Design one terminal for the driver connections of a power module; the same part serves all seven. It carries signals only.

Datum: the module's centreline at the heat sink face, x outward, z up.

- Inside, a 0.3 mm aluminium wire is bonded on top at x 25.7, z 7, with a bond 1.2 mm long. The substrate ends at x 24.
- A plastic wall from x 27.5 to 31.5 is moulded round the terminal and needs at least 1.2 mm of plastic on both faces.
- Outside, an M4 screw at x 36.5 clamps the driver board to a face at z 25. A loose nut, 7 mm across flats, is dropped in from above during final assembly and must then be kept in.
- The supporting tower ends at x 44. The next terminal's centre is 11 mm away; leave 2 mm between them.

Range -40 to 125 °C. Yearly need: 140,000.

One strip, 1 mm thick and 8 mm wide, does the whole job with two bends. Its foot starts at x 24.8, clear of the substrate, and offers a flat top at z 7 for the wire. The riser at x 29.5 sits in the middle of the wall, with at least 1.2 mm of plastic on either face.

The upper end stays upright until the nut is in. It is then folded outward over it, so the terminal itself keeps the nut captive and the screw clamps metal to metal. The fold ends at x 42.

A width of 8 mm leaves 3 mm to the next terminal and 1.75 mm of copper on each side of the 4.5 mm screw hole. Bends have a 1 mm inner radius, equal to the thickness.

Copper strip of the finished width is stamped in a die, with little waste at this number. Nickel plating keeps the contact face and the bonding foot clean.

The part in CadQuery (millimetres):

```python
"""Auxiliary terminal."""

import cadquery as cq

ROW_X = 36.5
LEDGE_X = 24.8
LEDGE_Z = 7
AUX_T, AUX_W, AUX_Z, AUX_HOLE = 1, 8, 25, 4.5
AUX_RISER = 29.5
AUX_TIP = 42
TAB_R = 0.8

left, right = AUX_RISER - AUX_T / 2, AUX_RISER + AUX_T / 2
low, high = LEDGE_Z - AUX_T, AUX_Z - AUX_T
near = cq.selectors.NearestToPointSelector

result = (
    cq.Workplane("XZ")
    .polyline([
        (LEDGE_X, low), (right, low), (right, high), (AUX_TIP, high),
        (AUX_TIP, AUX_Z), (left, AUX_Z), (left, LEDGE_Z), (LEDGE_X, LEDGE_Z),
    ])
    .close()
    .extrude(AUX_W / 2, both=True)
    # bent at an inner radius of one thickness
    .edges(near((left, 0, LEDGE_Z)) + near((right, 0, high)))
    .fillet(AUX_T)
    .edges(near((right, 0, low)) + near((left, 0, AUX_Z)))
    .fillet(2 * AUX_T)
    # round-cornered tip
    .edges("|Z and >X")
    .fillet(TAB_R)
    .faces(">Z")
    .workplane(origin=(ROW_X, 0, AUX_Z))
    .hole(AUX_HOLE)
)
```
